Design the shelf for the converters, radio, relay and controller in the bow of a robot's sealed hull, one to a robot and 120 a year. From the front bulkhead's centre (x forward, y left, mm), four posts with M6 threads stand at x 23 and 95, y ±82. Above the shelf, on M4 screws, go two converters, 0.85 kg together, at x 60 and 130, y 150, a radio at 95, -150 (feet ±54 across) and a relay at 147, 0 (feet ±38 across). A controller board hangs below at 141, 0, on 8 mm spacers with M3 studs ±25 by ±70, facing a hatch; its bundle of leads must come up at x 60. The vehicle shakes, and the units are wired from above.

Wiring from above and a board below call for a plain deck with access through it. It is laser-cut from 4 mm galvanised sheet, which takes the M4 and M3 threads directly, so no loose nuts are needed inside the hull.

The deck is 163 × 440 mm and rests on all four posts through 6.6 mm holes. A slot 100 × 24 mm, across the robot at x 60, brings the controller's leads up. A grommet strip lines its cut edge, which would otherwise chafe them as the vehicle shakes, and leaves them 96 × 20 mm.

A 22 mm lip along each side stiffens the sheet fore and aft, where it reaches 78 mm beyond the front posts. Sideways it reaches 138 mm beyond them, and there the flat sheet bears the load alone: the converters and the overhang itself are 1.65 kg at 72 mm, which at 10 g is 11.7 N m, or 27 MPa in a section 163 × 4 mm. The steel bears that easily. The lips turn down, because the units' bases reach 211 mm from the centre and an upstand would crowd them. Two parallel bends are all the folding there is.

The model, in build123d:

```python
"""Front shelf. Stands on four posts. The controller hangs under it, facing the front hatch, and its leads come up through the slot.
Drawn in the robot's coordinates: the front bulkhead's centre is at x = 325, and z is the height above the ground. The first of POSTS carries another shelf."""

from math import acos, atan2, cos, degrees, dist, radians, sin, tan
from build123d import *

CLEAR = {3: 3.4, 4: 4.5, 5: 5.5, 6: 6.6, 8: 9, 10: 11, 12: 13.5}  # ISO 273 medium
CLEARANCE = 150
TUB_T = 8
FLOOR = CLEARANCE + TUB_T
SHELF_T = 4
SHELF_W = 220
SHELF_Z = 308
SHELF_LIP = 22
FRONT_SHELF_X = (335, 498)
SHELF_SLOT_X = 385
POSTS = [(-422, 0), *[(x, y) for x in (348, 420) for y in (-82, 82)]]
CABLE_SLOT = (76, 24)
BOARD_SCREWS = [(x, y) for x in (-70, 70) for y in (-25, 25)]
RELAY_AT = (472, 0)
TWO_SCREWS = [(0, -38), (0, 38)]
CONVERTER_AT, RADIO_AT, BOARD_AT = [(385, 150), (455, 150)], (420, -150), (466, 0)
MODULE_SCREWS = [(0, -54), (0, 54)]


def polar(r, angle, about=(0, 0)):
    return about[0] + r * cos(radians(angle)), about[1] + r * sin(radians(angle))


def round_trip(points):
    return list(zip(points, [*points[1:], points[0]]))


def tangents(discs):
    """For a band round discs (x, y, radius), anticlockwise: the angle at which it leaves each one."""
    return [degrees(atan2(b[1] - a[1], b[0] - a[0]) - acos((a[2] - b[2]) / dist(a[:2], b[:2]))) for a, b in round_trip(discs)]


def band(*discs, grow=0):
    """The face inside that band."""
    leave, edges = tangents(discs), []
    for k, (a, b) in enumerate(round_trip(discs)):
        wrap = (leave[k] - leave[k - 1]) % 360
        edges.append(Edge.make_three_point_arc(*(polar(a[2] + grow, leave[k - 1] + wrap * f, a) for f in (0, 0.5, 1))))
        edges.append(Edge.make_line(polar(a[2] + grow, leave[k], a), polar(b[2] + grow, leave[k], b)))
    return Face(Wire(edges))


def oval(length, d):
    """A slot between centres length apart, or a circle."""
    return band((-length / 2, 0, d / 2), (length / 2, 0, d / 2)) if length else Face(Wire.make_circle(d / 2))


def level(z, up=1):
    """The face at height z that looks up or down."""
    return Plane((0, 0, z), x_dir=(1, 0, 0), z_dir=(0, 0, up))


def cut_at(face, spots, cutter):
    add([face.location * Pos(x, y) * cutter for x, y in spots], mode=Mode.SUBTRACT)


def drill(face, spots, d, depth):
    """Plain holes into a face of the piece that is being built."""
    cut_at(face, spots, Solid.make_cylinder(d / 2, depth, level(-depth)))


def folded(facets, t, inside, neighbours=(), r=None):
    """Sheet t thick behind facets, each given by the corners of its outer face. It is bent, radius r, where two of them share an edge,
    and set back for a corner weld where one shares an edge with a neighbour. inside: a point behind them all."""
    r, skin, solids, lips = r or t, [], [], {}
    for corners in (*facets, *neighbours):
        points = [Vector(c) for c in corners]
        normal = sum((a.cross(b) for a, b in round_trip(points)), Vector()).normalized()
        skin.append((points, normal) if normal.dot(points[0] - Vector(inside)) > 0 else (points[::-1], -normal))
    for k, (points, normal) in enumerate(skin[:len(facets)]):
        lines = []
        for a, b in round_trip(points):
            way = (b - a).normalized()
            mate = next((j for j, (other, _) in enumerate(skin) if any(c == b and d == a for c, d in round_trip(other))), None)
            turn = 0 if mate is None else atan2(normal.cross(skin[mate][1]).dot(way), normal.dot(skin[mate][1]))
            bent = mate is not None and mate < len(facets)
            back = (r * bent + t * (turn > 0)) * tan(abs(turn) / 2) + 0.05 * (mate is not None and not bent)
            lines.append((a + normal.cross(way) * back, way, mate if bent else None, turn))
        corners = [p + u * ((q - p).cross(v).dot(normal) / u.cross(v).dot(normal)) for (p, u, *_), (q, v, *_) in round_trip([lines[-1], *lines[:-1]])]
        solids.append(Solid.extrude(Face(Wire.make_polygon(corners)), normal * -t))
        lips |= {(k, mate): (ends, way, turn) for ends, (_, way, mate, turn) in zip(round_trip(corners), lines) if mate is not None}
    for (k, j), ((a, b), way, turn) in lips.items():
        if k < j:
            (d, c), normal = lips[j, k][0], skin[k][1]
            a, b = a + way * max((c - a).dot(way), 0), b + way * min((d - b).dot(way), 0)
            lip = Face(Wire.make_polygon([a, b, b - normal * t, a - normal * t]))
            solids.append(Solid.revolve(lip, abs(degrees(turn)), Axis(a - normal * (r + t), way) if turn > 0 else Axis(a + normal * r, -way)))
    return solids[0].fuse(*solids[1:], tol=1e-4).clean() if solids[1:] else solids[0]


def mirrored(corners):
    return [(x, -y, z) for x, y, z in corners]


def across(corners):
    """A facet that spans the centre plane, from the corners of its left half."""
    return [*corners, *mirrored(corners)[::-1]]


def shifted(spots, by):
    return [(x + by[0], y + by[1]) for x, y in spots]


MODULE_FEET = [spot for at in (*CONVERTER_AT, RADIO_AT) for spot in shifted(MODULE_SCREWS, at)] + shifted(TWO_SCREWS, RELAY_AT)
BOARD_FEET = shifted([(y, x) for x, y in BOARD_SCREWS], BOARD_AT)
SHELF_SLOT = Pos(SHELF_SLOT_X, 0, SHELF_Z - SHELF_T) * Rot(0, 0, 90)

edge = [(x, SHELF_W, SHELF_Z) for x in FRONT_SHELF_X]
lip = [*edge, *[(x, SHELF_W, SHELF_Z - SHELF_LIP) for x in FRONT_SHELF_X[::-1]]]
with BuildPart() as shelf:
    add(folded([across(edge), lip, mirrored(lip)], SHELF_T, (*BOARD_AT, FLOOR)))
    for spots, d in ((MODULE_FEET, 4), (BOARD_FEET, 3), (POSTS[1:], CLEAR[6])):
        drill(level(SHELF_Z), spots, d, SHELF_T)
    extrude(SHELF_SLOT * oval(*CABLE_SLOT), SHELF_T, mode=Mode.SUBTRACT)

result = shelf.part
```
